Left half of a walking toy's lower jaw; 300,000 a year. The left leg rocks it 40° with each step.

Datum: the jaw pivot's axis, x to the tail, y up, z out from the middle plane, jaw shut. The pivot is a fixed post, 4.6 mm at its shoulder (z 12.2), ending at z 17.4 under a 5.4 mm pin head. The leg's strut swings behind the pivot between z 15 and 17.6 and carries a 3 mm pin to z 20.2. That pin sits 12.4 mm from the pivot, 13° above +x, and loads the jaw with up to 0.8 N in walking, and 3 N or more if the mouth is blocked.

The right half has sockets for 1.8 mm pins at (−29.8, −1.2) and (−28.9, −4.2). The head above ends at x −37. A forearm 11 mm long turns about an axle at (−1.9, −8.6), reaching out to z 12.3; the jaw mustn't trap it.

Jaw and drive lever are one ABS moulding, so the leg's pin works the mouth directly.

The strut occupies the space that a straight lever would need. The lever is therefore cranked: it leaves the hub low, 1.8 mm thick, steps outward 5.6 mm from the pivot, and passes over the strut between z 17.8 and 19.8, with 0.2 mm to spare. Its eye is bored 3.2 mm for the 3 mm pin.

The hub bore is 4.8 mm and drafted like the post, so the play stays at 0.2 mm along it. The hub ends at z 17.2, 0.2 mm under the pin head.

The jaw is a hollow shell with 1.2 mm walls; its chin ends at x −34.5, under the head. The floor is cut away out to z 12.6 and, at that edge, to 19.5 mm ahead of the pivot, so the forearm can hang or rise through it. The chin is cored from the joint face at z 0 to the same 1.2 mm walls, thinning to about 0.9 mm where its front curves under to the floor. Left solid, even with its front at x −33, it would be up to 6 mm thick, five times the walls, so it would sink on the outside and hold up every moulding cycle.

Each of the two 1.8 mm pins runs on as a post to the outer wall, drafted to 2.1 mm there. A rib, 0.8 mm thick at that wall, ties the posts together. A web 1.6 mm wide joins the upper post to the roof and the lower one to the floor, where a bare post would leave the core a feather edge of steel. Where posts and webs run into the walls, the plastic is still about twice as thick as a wall, so a faint sink may show there.

With the chin's front at x −33, only 0.8 mm would lie between the front wall and the upper post, too little for the core's steel; at x −34.5 it is 2.3 mm. The right half's designer is asked to move that half's chin, front and outer corner, 1.5 mm forward too, so that the two meet without a step. Pins and sockets stay where they are.

The model, in FreeCAD:

```python
"""Jaw left."""

import math
import FreeCAD as App
import Part
from FreeCAD import Vector


def polar(length, angle, start=(0, 0)):
    return start[0] + length * math.cos(math.radians(angle)), start[1] + length * math.sin(math.radians(angle))


def bearing(a, b):
    return math.degrees(math.atan2(b[1] - a[1], b[0] - a[0]))


def turned(point, angle, origin=(0, 0)):
    return polar(math.hypot(*point), bearing((0, 0), point) + angle, origin)


def apex(a, from_a, b, from_b):
    """The point at these distances from a and b that lies right of the line from a to b."""
    span = math.dist(a, b)
    return polar(from_a, bearing(a, b) - math.degrees(math.acos((from_a**2 + span**2 - from_b**2) / (2 * from_a * span))), a)


WALL = 1.2
DRAFT, SEAT_DRAFT, SHUT_OFF = 1, 0.7, 3.5  # the last, where steel shuts on steel
PLAY = 0.2  # running fits, on the diameter and at the ends
LEAD_IN = 0.3
PEG_D = 1.8
PEG_L = 2.8
TILT = -38  # of the toy's body, which carries the jaw's post and stands nose up
JAW_POST = (-29.8, 0)
JAW_POST_D = 4.6
SHOULDER_Z = 12.2
THROW = 4.2
LEG_LINK, ROCKER, CRANK_ANGLE, SOLE, FOOT_T = 28, 12.4, -80, 26.6, 3.2
OUTPUT = (0, FOOT_T + SOLE - polar(THROW, CRANK_ANGLE)[1])
JAW_AT = turned(JAW_POST, TILT, OUTPUT)
LEFT_HIP = polar(THROW, CRANK_ANGLE, OUTPUT)
LEFT_GUIDE = apex(LEFT_HIP, LEG_LINK, JAW_AT, ROCKER)
LEVER_ANGLE = bearing(JAW_AT, LEFT_GUIDE)
STRUT_FACE = 17.6
GUIDE_PIN_D = 3
GUIDE_PIN_END = 20.2
JAW_RIM, JAW_FACE, JAW_HUB_D, JAW_RING_H = SHOULDER_Z + PLAY, 16.7, 7, 0.5
JAW_RING_Z = JAW_FACE + JAW_RING_H
JAW_OUTLINE = [(-35, 0.9, 0), (-13.3, 0.7, 0.4), (-12.4, -1.1, 0.4), (-10.8, -1.1, 0.4), (-5.4, 8.3, 1.2), (1.6, 9.1, 1.6), (3.9, 6.8, 1.2), (3.9, -2.8, 1.6),
               (-1.2, -6.5, 2.5), (-35, -6.7, 0)]
JAW_LEVELS = [(-7.2, -31.3, -29.1, 11), (-5.4, -32.9, -30.4, 12), (-3, -34, -31.1, 12.5), (1.2, -34.5, -31.5, 12.8), (10, -34.7, -31.7, 12.8)]  # y, chin, x and z of its corner
JAW_BEND, JAW_INSIDE_ROUND = -11, 0.5
JAW_INNER_EDGE = [(-26, 0), (-25, 6.5), (-22, 9.8), (-7.6, 9.8), (-5, JAW_RIM)]  # x and z
ARM_WAY = [(-22.5, 0), (-19.5, JAW_RIM + PLAY), (-4.6, JAW_RIM + PLAY), (-3.6, 0)]  # x and z; the jaw's floor is cut back to open past the forearm, hanging or raised
JAW_PEGS = [(-29.8, -1.2), (-28.9, -4.2)]
CHIN_RIB_T = 0.8  # at the outer wall
LEVER_W, LEVER_EYE_D, LEVER_STEP, LEVER_ROOT_T = 6.4, 5.6, 5.6, 1.8
LEVER_Z = (STRUT_FACE + PLAY, 19.8)


def loop(points, rounds):
    """A closed wire through points in space, each corner rounded over its length."""
    points, count, sides = [Vector(*p) for p in points], len(points), []
    for k in range(count):
        way, first, last = points[(k + 1) % count] - points[k], rounds[k], rounds[(k + 1) % count]
        share = 1 / max(way.Length, (first + last) / 0.95)
        sides.append((points[k] + way * (first * share), points[k] + way * (1 - last * share)))
    edges = []
    for k in range(count):
        if rounds[k]:
            corner = Part.BezierCurve()
            corner.setPoles([sides[k - 1][1], points[k], sides[k][0]])
            edges.append(corner.toShape())
        edges.append(Part.LineSegment(*sides[k]).toShape())
    return Part.Wire(edges)


def inset(points, distance):
    """A polygon's points moved inward, so that each side moves by the distance."""
    area = sum(a[0] * b[1] - a[1] * b[0] for a, b in zip(points, points[1:] + points[:1]))
    moved = []
    for before, at, after in zip(points[-1:] + points[:-1], points, points[1:] + points[:1]):
        turn = (bearing(at, after) - bearing(before, at) + 180) % 360 - 180
        moved.append((*polar(math.copysign(1, area) * distance / math.cos(math.radians(turn / 2)), bearing(before, at) + turn / 2 + 90, at), *at[2:]))
    return moved


def outline(points, z=0):
    """A wire at height z from points (x, y) or (x, y, length of the rounding)."""
    return loop([(p[0], p[1], z) for p in points], [p[2] if len(p) > 2 else 0 for p in points])


def slab(points, z0, z1, draft=DRAFT):
    """An outline drawn from z0 to z1, narrowing by the draft."""
    narrow = inset(points, abs(z1 - z0) * math.tan(math.radians(draft)))
    return Part.makeLoft([outline(points, z0), outline(narrow, z1)], True, True)


def oblong(at, length, width, angle=0, rounding=0):
    return [(*turned((i * length / 2, j * width / 2), angle, at), rounding) for i, j in ((-1, -1), (1, -1), (1, 1), (-1, 1))]


def pillar(at, d, z0, z1, draft=DRAFT):
    """A round feature of diameter d at z0, narrowing toward z1 by the draft."""
    base, way, height = Vector(*at, z0), Vector(0, 0, math.copysign(1, z1 - z0)), abs(z1 - z0)
    if not draft:
        return Part.makeCylinder(d / 2, height, base, way)
    return Part.makeCone(d / 2, d / 2 - height * math.tan(math.radians(draft)), height, base, way)


def across(points, half):
    """An outline in x and z carried to both sides of the XZ plane."""
    face = Part.Face(outline(points, -half)).rotated(Vector(0, 0, 0), Vector(1, 0, 0), 90)
    return face.extrude(Vector(0, -2 * half, 0))


def bore(at, d, mouth, end, lead_in=LEAD_IN / 2):
    """A straight hole with a lead-in at its mouth."""
    return pillar(at, d, mouth, end, 0).fuse(pillar(at, d + 2 * lead_in, mouth, mouth + math.copysign(lead_in, end - mouth), 45))


def pin(at, d, root, tip):
    """A straight pin with a lead-in at its tip."""
    neck = tip - math.copysign(LEAD_IN, tip - root)
    return pillar(at, d, root, neck, 0).fuse(pillar(at, d, neck, tip, 30))


def faces_up(face):
    u0, u1, v0, v1 = face.ParameterRange
    return face.normalAt((u0 + u1) / 2, (v0 + v1) / 2).z > 0.5


def jaw_form(wall=0):
    """The jaw half's outside, or with a wall the room inside it."""
    rear = JAW_HUB_D
    plans = [[(chin + wall, y, 0), (chin + wall + 0.5, y, corner_z / 2), (corner_x + wall, y, corner_z - wall), (JAW_BEND, y, JAW_FACE - wall), (rear, y, JAW_FACE - wall), (rear, y, 0)]
             for y, chin, corner_x, corner_z in JAW_LEVELS]
    plan = Part.makeLoft([loop(points, (0, 3.5, 1.4, 3, 0, 0)) for points in plans], True, False, False, 8)
    if wall:
        hollow = plan.common(slab(inset(JAW_OUTLINE, wall), 0, JAW_FACE, SEAT_DRAFT)).Solids[0]
        cheek = [edge for face in hollow.Faces if faces_up(face) for edge in face.Edges]
        rim = [edge for edge in cheek if sum(edge.isSame(other) for other in cheek) == 1]
        return hollow.makeFillet(JAW_INSIDE_ROUND, rim)
    side, edge = inset(JAW_OUTLINE, 0.2), JAW_FACE - 0.5
    sections = ((JAW_OUTLINE, 0), (side, edge), (inset(side, 0.6), JAW_FACE + 0.1))
    return plan.common(Part.makeLoft([outline(points, z) for points, z in sections], True, True))


def chin_posts():
    """What stands in the left chin's room: a post behind each pin, a web from each to the roof or the floor, and a rib between them."""
    upper, lower = JAW_PEGS
    rib = oblong(((upper[0] + lower[0]) / 2, (upper[1] + lower[1]) / 2), math.dist(upper, lower), CHIN_RIB_T, bearing(upper, lower))
    webs = [oblong((x, y + way * PEG_D / 2), PEG_D - PLAY, PEG_D) for (x, y), way in ((upper, 1), (lower, -1))]
    return [*(pillar(at, PEG_D, 0, JAW_FACE, -SEAT_DRAFT) for at in JAW_PEGS), *(slab(web, PLAY, JAW_FACE, -SEAT_DRAFT) for web in webs),
            slab(rib, JAW_RIM, PLAY, SEAT_DRAFT)]


def mouth():
    """The room between the jaw's two sides."""
    return across([(JAW_INNER_EDGE[0][0], -1), *JAW_INNER_EDGE, (2 * ROCKER, JAW_RIM), (2 * ROCKER, -1)], ROCKER)


def arm_way():
    """The room for the forearm in the jaw's floor."""
    return across(ARM_WAY, ROCKER).common(slab(oblong((-ROCKER, -ROCKER / 2 - WALL), 2 * ROCKER, ROCKER - WALL), 0, JAW_FACE, SHUT_OFF))


def under_lever():
    """The room that the leg's strut swings in."""
    step = LEVER_STEP + WALL + 0.4
    room = slab(oblong((step + ROCKER / 2, 0), ROCKER, 2 * LEVER_W), LEVER_Z[0], 0, -SHUT_OFF)
    return room.rotated(Vector(0, 0, 0), Vector(0, 0, 1), LEVER_ANGLE)


def jaw_lever():
    """The cranked lever by which the left leg rocks the jaw."""
    root, start, tip = JAW_RIM + LEVER_ROOT_T, JAW_HUB_D / 2 - WALL / 2, ROCKER + LEVER_EYE_D / 2
    edge_on = [(0, JAW_RIM), (0, root), (LEVER_STEP, root), (LEVER_STEP + 0.3, LEVER_Z[1], 0.8), (2 * ROCKER, LEVER_Z[1]), (2 * ROCKER, JAW_RIM)]
    face_on = [(start, -LEVER_W / 2), (ROCKER - LEVER_W / 2, -LEVER_W / 2, 1), (tip, -LEVER_EYE_D / 2, 2.6), (tip, LEVER_EYE_D / 2, 2.2), (start, LEVER_W / 2)]
    lever = across(edge_on, LEVER_W).common(slab(face_on, JAW_RIM, GUIDE_PIN_END))
    return lever.rotated(Vector(0, 0, 0), Vector(0, 0, 1), LEVER_ANGLE).cut(under_lever())


def post_bore():
    """A hub's bore for the jaw's post, with a lead-in."""
    return pillar((0, 0), JAW_POST_D + PLAY, JAW_RIM, LEVER_Z[0], SEAT_DRAFT).fuse(pillar((0, 0), JAW_POST_D + PLAY + LEAD_IN, JAW_RIM, JAW_RIM + LEAD_IN, 30))


half = jaw_form().fuse(jaw_lever())
hollow = jaw_form(WALL).cut(chin_posts())
half = half.cut([hollow, mouth(), arm_way()])
half = half.fuse([pin(at, PEG_D, 0, -PEG_L) for at in JAW_PEGS])
half = half.fuse([pillar((0, 0), JAW_HUB_D, JAW_FACE - WALL / 2, JAW_RIM), pillar((0, 0), JAW_HUB_D, JAW_FACE - WALL / 2, JAW_RING_Z, 15)])
half = half.cut([post_bore(), bore(polar(ROCKER, LEVER_ANGLE), GUIDE_PIN_D + PLAY, *LEVER_Z)])

result = half.removeSplitter()
Part.show(result)
```
